- Pulls a flat steel plate down on the round end fitting of a pole-top insulator, from the fitting's far side.
- Fitting: 39.8 mm across, with 45 mm of length free beside the rubber housing.
- Plate: its underside lies on a flat of the fitting, 19 mm from the fitting's axis. It has two 11 mm holes for M10 bolts, 36.5 mm to each side of the axis. The nuts go on the plate, and a fitter reaches them from that side only.
- Load: a line pulls the plate off the fitting with 200 N, 70 mm beyond the bolts. The plate rocks on its inner edge, 13 mm behind them, so each bolt pulls 200 x 83 / 13 / 2 = 640 N.
- Weather: twenty years outdoors, -30 to +40 °C.
- Quantity: 40,000 a year.

This is a strip bent over the fitting, with an ear for each bolt.

- **Thickness:** 6 mm, on a strip 30 mm wide. The seat's edge is 11 mm off centre, so each bolt bends the strip over about 25 mm. 640 N x 25 mm / 180 mm³ gives 90 MPa, against 235 MPa yield. The bolts' own tightening is the harder case: the ears yield at 235 MPa x 180 mm³ / 25 mm = 1.7 kN a bolt, which an M10 nut reaches at about 3.4 N m. The usual 20 N m pulls about 10 kN and would bend them. So the nuts must be set to 3 N m with a torque wrench; that gives about 1.5 kN a bolt, still well above the load's 640 N.
- **Seat:** 19.9 mm radius, wrapping 68°. The ears lie 11.5 mm from the fitting's axis; any nearer, the same slopes would run further out toward the bolts. Here nearly 9 mm of flat lies between each bend and its hole, so the holes stay true.
- **Holes:** 11 mm square, for the necks of coach bolts. The bolts cannot turn, so one spanner on the plate's side is enough.

At 40,000 a year a progressive die pays: it pierces, forms and parts the strip. Mild steel takes the 6 mm inside radius easily. Hot-dip zinc goes on last and covers the cut edges too.

The model, in build123d:

```python
"""Saddle, drawn upside down: the fitting's axis is x, the saddle lies above it, and the plate's underside would be at z = -19."""

from math import cos, radians, tan
from build123d import *

FITTING_D = 39.8
HOLE_M10 = 11
CLAMP_Y = 36.5
SADDLE_W, SADDLE_L, SADDLE_T, SADDLE_DROP, SADDLE_WRAP = 30, 99, 6, 11.5, 68  # shallow, to keep its holes off the bends


def strip(points, radii, t, shift=0):
    """The edge view of bent strip, from a line and its bend radii; shift moves it to the line's left."""
    with BuildLine() as path:
        FilletPolyline(*points, radius=radii)
    with BuildSketch() as sketch:
        for edge in path.wire().order_edges():
            left, right = [[edge @ u + (edge % u).rotate(Axis.Z, 90) * (shift + s * t / 2) for u in (0, 0.5, 1)] for s in (1, -1)]
            with BuildLine():
                for side in (left, right):
                    Line(side[0], side[2]) if edge.geom_type == GeomType.LINE else ThreePointArc(*side)
                Line(left[0], right[0])
                Line(left[2], right[2])
            make_face()
    return sketch.sketch


def omega(seat_r, wrap, drop, length, t):
    """The section of a pipe clip: a seat about the origin, and two ears that lie drop above it."""
    apex, z = (seat_r + t / 2) / cos(radians(wrap / 2)), drop + t / 2
    y = (apex - z) / tan(radians(wrap / 2))
    return strip([(-length / 2, z), (-y, z), (0, apex), (y, z), (length / 2, z)], [1.5 * t, seat_r + t / 2, 1.5 * t], t)


with BuildPart() as part:
    with BuildSketch(Plane.YZ):
        add(omega(FITTING_D / 2, SADDLE_WRAP, SADDLE_DROP, SADDLE_L, SADDLE_T))
    extrude(amount=SADDLE_W / 2, both=True)
    with BuildSketch():
        RectangleRounded(SADDLE_W, SADDLE_L, 5)
        with GridLocations(0, 2 * CLAMP_Y, 1, 2):
            RectangleRounded(HOLE_M10, HOLE_M10, 1, mode=Mode.SUBTRACT)
    extrude(amount=FITTING_D, mode=Mode.INTERSECT)

result = part.part
```
